When a robot's turning deck is raised, fingers could reach the pinion that drives it, so the open side of the mesh needs a guard. The datum is the pinion's axis at the top of the steel plate below. The pinion is 52 mm across its tips, and its end screw reaches 33 mm up; the deck turns 40 mm up. The ring gear it meshes with is 316 mm across its tips, with its axis 180 mm away. Its teeth end 25 mm up; from there to the deck the ring's body is 302 mm across. Four screw heads, 9.5 mm wide and 2.8 mm high, stand on a 70 mm circle round the pinion, the first 67° from the line pointing away from the ring. The plate has M4 threads 42 mm to each side of that line and 2 mm towards the ring. 200 a year.

A thin curved wall with feet, at 200 a year, doesn't justify a mould, so I print it in PA12.

The wall is a U round the pinion, 2.5 mm thick, with a 29 mm inside radius that leaves 3 mm to the teeth. Beside the ring's teeth its ends are cut to an arc 2 mm outside the ring gear, so no finger fits between them and the teeth. It reaches 36 mm up, above the end screw, and the remaining 4 mm to the deck is also too narrow for a finger.

Three of the four screw heads lie partly under the wall. It therefore starts 3.5 mm above the plate and bridges them. Two feet, 3 mm thick, carry it on the M4 screws, and a short rib 10 mm high ties each foot to the wall.

If the ends kept to that arc over their full height, they would let a finger in above the ring's teeth: there each would stand 9 mm from the ring's body, and the mesh begins less than 20 mm behind that gap, where ISO 13857 asks for 80 mm behind a slot this wide. From 27 mm up, both ends therefore run about 7 mm further over the teeth, to an arc of 153 mm radius round the ring's axis, which leaves 2 mm to the body and 2 mm above the teeth.

CAD program (build123d, mm):

```python
"""Pinion guard. Keeps fingers out of the mesh when the deck is up. x points away from the ring; the wall bridges the reducer's screws."""

import math
from build123d import *

def sin(a):
    return math.sin(math.radians(a))


def cos(a):
    return math.cos(math.radians(a))


def polar(r, angle, centre=(0, 0)):
    return centre[0] + r * cos(angle), centre[1] + r * sin(angle)


CLEAR = {3: 3.4, 4: 4.5, 5: 5.5, 6: 6.6, 8: 9, 10: 11}
ON_BASE, ON_TOP = (Align.CENTER, Align.CENTER, Align.MIN), (Align.CENTER, Align.CENTER, Align.MAX)
MODULE = 2
RING_TEETH = 156
TEETH_TOP = 25
RING_BODY_D = 302  # above the teeth
PINION_TEETH = 24
PINION_ANGLE = -22
PINION_AT = polar(MODULE * (RING_TEETH + PINION_TEETH) / 2, PINION_ANGLE)
GUARD_R = 29
GUARD_T = 2.5
GUARD_H = 36
GUARD_FOOT = 3
GUARD_EARS = [(-2, -42), (-2, 42)]


def at(x, y, z, way=(0, 0, 1)):
    return Location(Plane((x, y, z), z_dir=way))


def holes(points, d):
    """Round holes in the sketch at hand."""
    with Locations(*points):
        Circle(d / 2, mode=Mode.SUBTRACT)


def block(x, y, z, length, width, height, mode=Mode.ADD):
    with Locations((x, y, z)):
        Box(length, width, height, align=ON_BASE, mode=mode)


def bore(places, d, depth):
    with Locations(*places):
        Cylinder(d / 2, depth, align=ON_TOP, mode=Mode.SUBTRACT)


def level(points, z, way=1):
    return [at(x, y, z, (0, 0, way)) for x, y in points]


ring_at, ring_r = (-math.hypot(*PINION_AT), 0), MODULE * (RING_TEETH + 2) / 2 + 2
body_r, over_teeth = RING_BODY_D / 2 + 2, TEETH_TOP + 2
with BuildPart() as p:
    with BuildSketch(Plane.XY.offset(GUARD_FOOT + 0.5)):
        with Locations((-GUARD_R, 0)):
            SlotCenterToCenter(2 * GUARD_R, 2 * (GUARD_R + GUARD_T))
            SlotCenterToCenter(2 * GUARD_R, 2 * GUARD_R, mode=Mode.SUBTRACT)
        holes([ring_at], 2 * body_r)
    extrude(amount=GUARD_H - GUARD_FOOT - 0.5)
    bore(level([ring_at], over_teeth), 2 * ring_r, over_teeth)  # room for the teeth; above them the ends run on to the ring's body
    for x, y in GUARD_EARS:
        way = math.copysign(1, y)
        block(x, y - 3.5 * way, 0, 12, 19, GUARD_FOOT)
        block(x, way * (GUARD_R + 2), 0, 12, 4, 10)
    bore(level(GUARD_EARS, GUARD_FOOT), CLEAR[4], GUARD_FOOT)

result = p.part
```
